Four ribs hold up the sloping sheet of a lifting table that catches tubes of up to 600 kg, so 160 are needed a year. From the centre of the 80 mm square spine tube that joins them (y towards the back, z up; the tube's corner radius is 8 mm), the sheet's underside runs straight from y = -321, z = -18 to y = 245, z = 125 and bends down at both ends with a 3 mm inside radius, and the two inner ribs also meet the ends of a 12 mm base plate at y = 75 to 205, z = 66 to 78. This plate stands on the lifter and carries the whole table. Along the spine the ribs stand 500, 560 and 420 mm apart. A tube lies near y = 0, and if it tips, one rib may take the whole 6 kN.

The rib is a flat profile, so it is laser cut from 6 mm S235 and welded in. Its top edge follows the sheet, and 8 mm corners keep it out of the bends. The bottom edge is level at z = -54, which makes the rib 36 mm high at the front and 179 mm at the back.

The spine passes through a closed window, which locates the rib before welding. The window is 82 mm square with 6 mm corners, and set 1 mm low and 1 mm forward, so its upper edge rests on the tube, its rear side touches it, and all the play lies below and in front. On the outer two ribs the load then goes through contact and not only through the weld: 6 kN on 6 x 64 mm of flat is 16 MPa. The inner two carry the spine, which presses down towards the play, so there the weld takes it all. With the whole 6 kN on the outer rib that stands 500 mm away, that is 6 x 1060 / 560 = 11.4 kN. The base plate holds the rib only behind the window, so the window's rear side takes nearly all of it: 59 MPa on a 3 mm throat, 64 mm long. That side lies 40 mm behind the spine's centre, so the welds above and below the tube must keep it from turning, with 11.4 x 40 / 80 = 5.7 kN or 30 MPa each. S235 bears that, but on the inner ribs the window must be welded all round. Below and in front this weld bridges the play, 2 mm on an 80 mm tube, so there it is made larger by that gap, to keep the 3 mm throat. About 13 mm of steel remains above the window at its narrow side and 12 mm below.

The window needs this play for tube as it is delivered: the mill may leave an 80 mm side 1% over, which is 80.8 mm, and corners as sharp as 6.4 mm. A window of 80.4 mm with 8 mm corners would be 0.4 mm too small for that, and its corners would foul the tube's. At 82 mm, 1.2 mm of play remains over the largest tube.

The same shape serves all four places, since the base plate just butts against the inner two.

CAD program (OpenSCAD, mm):

```openscad
// Table rib. The spine's centre, from which the brief measures, lies at y = -5, z = 695 here.

$fn = 96;

PLATE = 6;
SLOPE = [[-326, 595], [-326, 645], [240, 788], [240, 745]];
TABLE_RISE = 32;
TABLE_RIB_Z = 641;
SPINE = 80;
SPINE_AT = [-5, 695];
WINDOW = 82;  // passes over tube of 80.8 with 6.4 mm corners
WINDOW_R = 6;
CORNER_R = 8;

module rounded(radius) {
    offset(r = radius) offset(delta = -radius) children();
}

// A rib's outline under the sloping sheet; its upper corners are rounded.
module under_slope(bottom, rise = 0) {
    front = SLOPE[1][0];
    low = SLOPE[1][1];
    back = SLOPE[2][0];
    high = SLOPE[2][1];

    hull() {
        rounded(CORNER_R)
            polygon([[front, bottom], [back, bottom], [back, high + rise], [front, low + rise]]);
        // keeps the lower corners sharp
        translate([front, bottom]) square([back - front, 1]);
    }
}

module window() {
    middle = (SPINE - WINDOW) / 2;  // touches the tube behind and above
    translate(SPINE_AT + [middle, middle])
        rounded(WINDOW_R) square(WINDOW, center = true);
}

rotate([90, 0, 90])
    linear_extrude(height = PLATE, center = true)
        difference() {
            under_slope(TABLE_RIB_Z, TABLE_RISE);
            window();
        }
```
